- The owner turns it to set a mower's cutting height: 300 degrees, up to 1 N m, sometimes with gloves.
- Datum: the floor of a recess in the deck, on the knob's axis.
- Recess: 84 x 72 mm at its floor, flared upward. Hole in the floor: 16.6 mm at its narrowest.
- Shaft end: a D-shaped tongue, 8 x 9 mm at its foot and tapering upward by 0.6 degrees a side, from 12 below the floor to 0.4 above it, on a shoulder 12 below.
- A spring ring, for a 15 mm hub and 5 wide, is available to tighten the joint.
- Scale: eleven marks in the floor, from radius 28 to 32.
- It goes on from above after the mower is closed, and must come off again for service.
- Full sun, rain. 60,000 a year.

One newton metre is too much for fingertips on a small round knob, so a bar 40 mm long stands across a 52 mm plate. At its ends the fingers push with about 25 N. The plate stays inside the scale's marks, and a groove in the bar points at them.

ASA keeps its colour in sun. The bar is cored from below by two pockets, which leaves walls of 2 to 2.5 mm round them and a 2.2 mm roof. Round the tongue's socket the walls are still 3.3 to 4.2 mm thick, so sink marks can show in the middle of the bar; the mould needs a fine texture there to hide them.

A neck 15 mm across passes the deck's hole and takes the tongue. Its socket is 0.045 mm tight on each face, with a flared mouth to find the tongue blind. A slit 1.6 mm wide and 8 mm deep lets the neck give, and the spring ring closes it. It pulls off again for service, and the D allows only one position, so the pointer always reads true.

CAD program (CadQuery, mm):

```python
"""Knob. It is pushed on to the shaft's tongue when the mower is shut; a spring ring draws its slit neck tight.

The knob's axis is the z axis, and the floor of the recess lies at z = 245.
"""

import math
import cadquery as cq

DRAFT = 1
FINE_DRAFT = 0.6
WELL_Z = 245
KNOB_D, GRIP_L, GRIP_W, KNOB_TOP = 52, 40, 14, 263
KNOB_NECK_D = 15
KNOB_NECK_Z = 233
TONGUE_W, TONGUE_L, TONGUE_R, TONGUE_BACK_R = 8, 9, 0.8, 3.6  # a D, so that the knob goes on one way only


def tan(degrees):
    return math.tan(math.radians(degrees))


def oblong(w, length, r):
    return cq.Sketch().rect(w, length).vertices().fillet(r)


def tongue(grow):
    """The tongue's outline, moved outward by grow."""
    return (
        cq.Sketch()
        .rect(TONGUE_W + 2 * grow, TONGUE_L + 2 * grow)
        .vertices("<Y")
        .fillet(TONGUE_R + grow)
        .reset()
        .vertices(">Y")
        .fillet(TONGUE_BACK_R + grow)
        .reset()
    )


KNOB_Z = WELL_Z + 0.4

r = KNOB_D / 2
neck_r = (KNOB_NECK_D + 0.1) / 2

# disc and neck
knob = (
    cq.Workplane("XZ")
    .polyline([
        (0, KNOB_NECK_Z),
        (neck_r - (KNOB_Z - KNOB_NECK_Z) * tan(FINE_DRAFT), KNOB_NECK_Z),
        (neck_r, KNOB_Z),
        (r, KNOB_Z),
        (r - 0.02, KNOB_Z + 1.2),
        (r - 0.4, KNOB_Z + 2.4),
        (0, KNOB_Z + 2.4),
    ])
    .close()
    .revolve(360, (0, 0), (0, 1))
)

# grip
grip = (
    cq.Workplane("XY", origin=(0, 0, KNOB_Z + 2.4))
    .placeSketch(oblong(GRIP_W + 0.6, GRIP_L + 1, 4))
    .extrude(KNOB_TOP - KNOB_Z - 2.4, taper=1.5)
)
knob = knob.union(grip).faces(">Z").edges().fillet(1.5)

# socket for the tongue, with its lead-in, and the slit in the neck
neck_end = cq.Workplane("XY", origin=(0, 0, KNOB_NECK_Z))
socket = neck_end.placeSketch(tongue(-0.045)).extrude(KNOB_TOP - 2.2 - KNOB_NECK_Z, taper=FINE_DRAFT)
lead_in = (
    cq.Workplane("XY", origin=(0, 0, KNOB_NECK_Z))
    .placeSketch(tongue(0.5))
    .extrude(1.2, taper=30)
)
slit = (
    cq.Workplane("XY", origin=(0, 0, KNOB_NECK_Z))
    .rect(KNOB_NECK_D + 2, 1.6)
    .extrude(8, taper=DRAFT)
)
knob = knob.cut(socket).cut(lead_in).cut(slit)

# hollows in the grip
hollow = (
    cq.Workplane("XY", origin=(0, 13.2, KNOB_Z))
    .placeSketch(oblong(9.6, 10, 1))
    .extrude(KNOB_TOP - 2.2 - KNOB_Z, taper=FINE_DRAFT)
)
knob = knob.cut(hollow).cut(hollow.mirror("XZ"))

# the pointer
pointer = (
    cq.Workplane("XY", origin=(0, 12, KNOB_TOP - 0.4))
    .rect(1.2, 9)
    .workplane(offset=1.4)
    .rect(1.2 + 2 * 1.4 * tan(10), 9 + 2 * 1.4 * tan(10))
    .loft(ruled=True)
)
knob = knob.cut(pointer)

result = knob
```
